Where a robot's upper arm rolls against its shoulder, a 2 mm gap must be kept free of drilling chips and dust.

- Fixed side: a flat annular face, Ø176 to Ø213 mm. Out to Ø206 it is a steel clamp ring with 24 sunk screws (counterbores Ø9 on a Ø195 circle); the housing's rim lies flush round it.
- Moving side: a parallel flat face, outside diameter 215 mm.
- A flange rim of Ø171.9 turns inside the gap.
- Motion: ±170° at up to 70°/s, dry; the joint's drive is rated 278 N m.
- The seal must add little drag and must not score coated aluminium.
- It should not show beyond the rim.
- Need: 100 a year.

Felt stops dry chips, needs no oil and is soft on a coated face. A lip seal of this diameter need not drag more, but it wants grease and a finished running surface. At the rim the rubbing speed is only 1.22 rad/s × 0.1055 m = 0.13 m/s.

The ring is cut 2.5 mm thick for the 2 mm gap, so it is squeezed by a fifth and follows small errors of the faces. Soft felt then presses with roughly 0.03 N/mm², or 320 N on the 10,600 mm² that are squeezed. With a friction of 0.3 at a mean radius of 97 mm it drags about 9 N m, 3% of the drive's rating. Firm felt presses several times harder, so the order must name a soft grade. Its bore of 172.4 mm clears the turning flange by about 0.25 mm a side. The outside, 211 mm, stays 1 mm inside the smaller rim. It is bonded to the fixed face, so only one side rubs. Its innermost 1.8 mm hangs free past that face's bore. It covers the clamp ring's screws, and is peeled off and replaced when they must be reached. Die cutting gives the flat ring in one stroke.

The model, in CadQuery:

```python
"""Large seam ring."""

import cadquery as cq

FELT = 2.5  # the ring before it is squeezed

LINK_PILOT = 172
LARGE_R = 107

bore, outside = LINK_PILOT + 0.4, 2 * LARGE_R - 3
ring = cq.Workplane("XY").circle(outside / 2).circle(bore / 2).extrude(FELT)

result = ring
```
